Each end of a travelling gantry beam stands on a short steel column, which so far has three sides. The fourth, outer side is needed.

- The inner side is a plate 20 mm thick and 270 mm wide. Two cheeks, 10 mm thick, stand at its edges with their inner faces 270 mm apart. They reach 150 mm out from the plate's inner face, and in the top 75 mm they flare to 215 mm under the flange.
- The column is 357 mm high, from its shoulder to the underside of its top flange.
- Cables run up inside, so nothing may stick out inward. Nothing may project past the cheeks' edges either.
- Fast moves of the gantry push the column's top along the travel with up to 3.9 kN, and those of the head twist it about its upright axis by up to 0.7 kN m.
- 300 a year.

The twist decides this part. An open, three-sided column has a torsion constant of roughly 0.8 million mm⁴, so 0.7 kN m turns it by almost 4 mrad. Closed on the fourth side, it has about 83 million, a hundred times as much, and the turn is no longer worth counting.

Stress is low: if this plate alone took the whole 3.9 kN at its top, it would see 3900 / (270 x 10) = 1.4 MPa in shear, and 3900 x 357 / (10 x 270² / 6) = 11.5 MPa in bending at its foot. S235 yields at 235 MPa. I make it 10 mm thick to match the cheeks, so that the corner welds join equal plates and draw evenly.

It is a plain rectangle, 270 x 357 mm, laser-cut from S235. It fits between the cheeks with its outer face flush with their edges, up to where they flare; from there it runs straight on up to the flange. It has no opening, because a hole would weaken the wall that closes the box. It is welded in and painted.

The model, in CadQuery:

```python
"""Upright web, drawn lying flat: X across the column, Y along its height, Z outward from the middle of the inner face."""

import cadquery as cq

BEAM_TUBE = (250, 250, 8)
SHOULDER_Z = 735
COLUMN_W = 290
CHEEK_T = 10
BEAM_Z = 1255
BEAM_LOW = BEAM_Z - BEAM_TUBE[1] / 2
BEAM_FOOT = (290, 210, 19)
FLANGE = (300, 310, 19)
COLUMN_TOP = BEAM_LOW - BEAM_FOOT[2] - FLANGE[2]

result = cq.Workplane("XY").box(
    COLUMN_W - 2 * CHEEK_T,
    COLUMN_TOP - SHOULDER_Z,
    CHEEK_T,
    centered=(True, True, False),
)
```
